Inside a folded sheet pedestal, a motor-driven screw lifts a figure's torso on four posts. I need the lower of the two plates that guide the posts; this one also carries the drive. 400 a year.

Datum: the screw's axis, x to the back, y sideways. The posts run at x ±45, y ±85, in bronze bushes with a 20 mm seat. Two columns, with 14 mm spigots at x 0, y ±99, tie the plates together. The drive's housing hangs below on four M5 screws, 47.14 mm square; the screw's neck is 13 mm thick. The screw's bearing, 26 mm outside and with an inner ring of 15 mm, lies flush with the housing's top, and the plate must keep it in. The drive may push or pull with 600 N.

The pedestal's side walls are 229 mm apart inside, with fixing screws at x ±58. Its front wall is at x -71.5, and a rear cover at x 74.6. Cables of 7 and 4 mm must rise at x 48, y 14 and 40, with room to move. The posts must not bind, and the shop's mill is busy.

Posts bind if the bushes stand askew, so the plate has to be thick enough to hold them upright. I take 12.7 mm aluminium 6061-T6. The laser cuts the outline and windows; only the four 20 mm and two 14 mm seats are reamed, in one holding on the mill.

The plate is 144 x 229 mm. It fills the width between the side walls and stands 0.5 mm off the front one. Four M5 threads, 14 mm deep, go into its side edges at x ±58.

Two 22 x 100 mm windows lie at x ±48. The rear one passes the cables, and the front one matches it. Two more, 50 x 48, take out weight. Where these windows overlap, about 50 mm of width is left. With 600 N in the middle the moment there is 21 N m, or some 16 N/mm².

A 21 mm hole clears the screw's neck and the bearing's inner ring, and laps 2.5 mm over the outer ring all round, which keeps the bearing in. Four M5 threads round it hold the drive.

The part in CadQuery (millimetres):

```python
"""Lower guide plate."""

import cadquery as cq

G16 = 1.52
PLATE_13 = 12.7
LEAD_IN = 0.5
NEMA_23_HOLES = 47.14


def grid(dx, dy, x=0, y=0):
    """The four corners of a rectangle about x, y."""
    return [(x + i * dx / 2, y + j * dy / 2) for i in (-1, 1) for j in (-1, 1)]


def rounded(points, x, y, r):
    """Plate-thick blocks with round corners, centred on the points."""
    return cq.Workplane("XY").pushPoints(points).rect(x, y).extrude(-PLATE_13).edges("|Z").fillet(r)


def seats(plate, points, d):
    """Through holes with a lead-in."""
    return plate.pushPoints(points).cskHole(d, d + 2 * LEAD_IN, 90)


PEDESTAL_X = 146
PEDESTAL_Y = 232
BUSH_SEAT = 20
LANTERN_LIP = 21
STEPPER_HOLES = grid(NEMA_23_HOLES, NEMA_23_HOLES)
POSTS = grid(90, 170)
GUIDE_X, GUIDE_Y = PEDESTAL_X - G16, PEDESTAL_Y - 2 * G16  # the pedestal's open legs spring to this width
COLUMNS = [(0, -99), (0, 99)]
COLUMN_SEAT = 14
GUIDE_SCREW_X, GUIDE_TAP = (-58, 58), 14
CABLE_X = 48


def guide_plate(centre_hole):
    plate = (
        rounded([(G16 / 2 + 0.25, 0)], GUIDE_X - 0.5, GUIDE_Y, 4)
        .cut(rounded([(0, -61), (0, 61)], 50, 48, 10))
        .cut(rounded([(-CABLE_X, 0), (CABLE_X, 0)], 22, 100, 10))
        .pushPoints([(0, 0)])
        .hole(centre_hole)
    )
    plate = seats(plate, POSTS, BUSH_SEAT)
    plate = seats(plate, COLUMNS, COLUMN_SEAT)
    screws = (
        cq.Workplane("XZ", origin=(0, -GUIDE_Y / 2, -PLATE_13 / 2))
        .pushPoints([(x, 0) for x in GUIDE_SCREW_X])
        .circle(5 / 2)
        .extrude(-GUIDE_TAP)
    )
    return plate.cut(screws).cut(screws.mirror("XZ"))


result = guide_plate(LANTERN_LIP).pushPoints(STEPPER_HOLES).hole(5)
```
